Please design the propeller that turns anticlockwise, seen from above, on a guarded indoor racer. It should give as much upward thrust as its room allows, with 1.5 N as the load for strength, at about 60,000 rpm; motor torque peaks at 8.6 mN m.

Datum: the top of the motor's bell, on the axis. The hub rests there on a crown 7 mm across. A plain steel shaft, 1.5 mm in diameter, stands 5.2 mm up from it, and nothing else drives the propeller. It is pushed on by hand tool and must come off for replacement.

A guard wall runs round three quarters of it at a radius of 21.3 mm and flexes inward in knocks. Blades strike objects often, near children. 10,000 a year.

Blades that hit things must bend before they shatter, so I mould them in polycarbonate. Four blades reach a 40 mm circle and leave 1.3 mm to the guard.

The pitch is about 38 mm. The blades are 1.05 mm thick from mid-span outward, just above the 1 mm that I take as the least wall to fill, and taper over the last 1.2 mm to a 0.15 mm trailing edge. That is thick for the chord and costs some thrust. A blade of about 0.13 g pulls with some 63 N at 60,000 rpm, roughly 9 MPa at the root.

The hub is 9 mm across and 5.2 mm high, cored from below to 1 mm walls, with two 2 mm through holes. Between the bore and each hole the wall is only 0.7 mm, and 0.5 mm at the mouth of the lead-in. So short a neck should still fill, but it is where the hub would split first under the ribs' pressure, so look there for cracks when the grip is tested.

A plain bore would be loose or tight with the moulding's scatter of 0.045 mm each way. Instead the 1.6 mm bore has four ribs, 1.43 mm across, which crush on the shaft. Their grip when hot and aged is close to the peak torque and must be tested. A cone leads the shaft in.

The part in CadQuery (millimetres):

```python
"""Propeller CCW."""

import cadquery as cq

DRAFT = 1
SHAFT_D = 1.5
HUB_D, HUB_H, HUB_BORE = 9, 5.2, SHAFT_D + 0.1
HUB_RIBS, HUB_RIB_W, HUB_RIB_ROUND, HUB_GRIP = 4, 0.2, 0.2, SHAFT_D - 0.07  # crush ribs in the bore grip the shaft
HUB_HOLE_D, HUB_HOLE_PITCH = 2, 5  # T-mount holes, left empty
HUB_WALL, HUB_POCKET_ROUND = 1, 0.4  # two kidney pockets are cored from below
BLADES, CAMBER, TAIL_T, TAIL_LENGTH = 4, 0.05, 0.15, 1.2  # the trailing edge's thickness, and the length over which the blade tapers to it
BLADE_SECTIONS = [
    (3, (2.6, 4.7), (-1.9, 0.5), 1.2),
    (6, (4.6, 4.7), (-1.1, 0.4), 1.1),
    (9, (6.1, 4.6), (-0.7, 0.5), 1.05),
    (12, (6.4, 4.5), (-0.8, 0.9), 1.05),
    (15.5, (5.1, 4.3), (-1.8, 1.5), 1.05),
    (19.8, (3, 4), (-3, 2.3), 1.05),
]


def camber_line(leading, trailing, thickness):
    """Three points of a blade section's middle arc: the centres of its two round edges, and the crown between them."""
    leading, trailing = cq.Vector(leading), cq.Vector(trailing)
    way = (leading - trailing).normalized()
    first, last = trailing + way * (TAIL_T / 2), leading - way * (thickness / 2)
    crown = (first + last) * 0.5 + cq.Vector(-way.y, way.x) * (CAMBER * (last - first).Length)
    return first, crown, last


def aerofoil(leading, trailing, thickness):
    """A cambered section with a round nose, which tapers to a fine tail."""
    middle = cq.Edge.makeThreePointArc(*camber_line(leading, trailing, thickness))
    shoulder = TAIL_LENGTH / middle.Length()
    upper, lower = [], []
    for t, size in ((0, TAIL_T), (shoulder, thickness), (0.6, thickness), (1, thickness)):
        at, along = middle.positionAt(t), middle.tangentAt(t)
        half = cq.Vector(-along.y, along.x) * (size / 2)
        upper.append(at + half)
        lower.append(at - half)
    back = cq.Edge.makeThreePointArc(*upper[1:])
    belly = cq.Edge.makeThreePointArc(*lower[1:])
    nose = cq.Edge.makeTangentArc(upper[-1], back.tangentAt(1), lower[-1])
    taper = cq.Edge.makeTangentArc(upper[1], back.tangentAt(0) * -1, upper[0])
    lower_taper = cq.Edge.makeTangentArc(lower[1], belly.tangentAt(0) * -1, lower[0])
    tail = cq.Edge.makeTangentArc(upper[0], taper.tangentAt(1), lower[0])
    return cq.Wire.assembleEdges([back, nose, belly, lower_taper, tail, taper])


def make_propeller_ccw():
    sections = [
        aerofoil(*section).moved(cq.Location(cq.Plane.named("YZ", (radius, 0, 0))))
        for radius, *section in BLADE_SECTIONS
    ]
    blade = cq.Workplane(obj=cq.Solid.makeLoft(sections))

    propeller = (
        cq.Workplane("XY", origin=(0, 0, HUB_H / 2))
        .circle(HUB_D / 2)
        .extrude(HUB_H / 2, both=True, taper=DRAFT)
    )
    for i in range(BLADES):
        propeller = propeller.union(blade.rotate((0, 0, 0), (0, 0, 1), i * 360 / BLADES))

    hole_points = [(-HUB_HOLE_PITCH / 2, 0), (HUB_HOLE_PITCH / 2, 0)]
    pockets = (
        cq.Sketch()
        .circle(HUB_D / 2 - HUB_WALL)
        .circle(HUB_BORE / 2 + HUB_WALL, mode="s")
        .push(hole_points)
        .circle(HUB_HOLE_D / 2 + HUB_WALL, mode="s")
        .reset()
        .clean()
        .vertices()
        .fillet(HUB_POCKET_ROUND)
        .reset()
    )
    propeller = propeller.cut(
        cq.Workplane("XY").placeSketch(pockets).extrude(HUB_H - HUB_WALL, taper=DRAFT)
    )
    propeller = propeller.cut(
        cq.Workplane("XY").pushPoints(hole_points).circle(HUB_HOLE_D / 2).extrude(HUB_H, taper=0.6)
    )

    bore = (
        cq.Sketch()
        .circle(HUB_BORE / 2)
        .parray(HUB_BORE / 2, 180 / HUB_RIBS, 360, HUB_RIBS)
        .circle(HUB_RIB_W / 2, mode="s")
        .reset()
        .clean()
        .vertices()
        .fillet(HUB_RIB_ROUND)
        .reset()
        .circle(HUB_GRIP / 2)
        .clean()
    )
    propeller = propeller.cut(cq.Workplane("XY").placeSketch(bore).extrude(HUB_H))
    lead_in = cq.Solid.makeCone(HUB_GRIP / 2 + 0.3, HUB_GRIP / 2 - 0.15, 0.6)  # lead-in for the shaft
    return propeller.cut(cq.Workplane(obj=lead_in))


result = make_propeller_ccw()
```
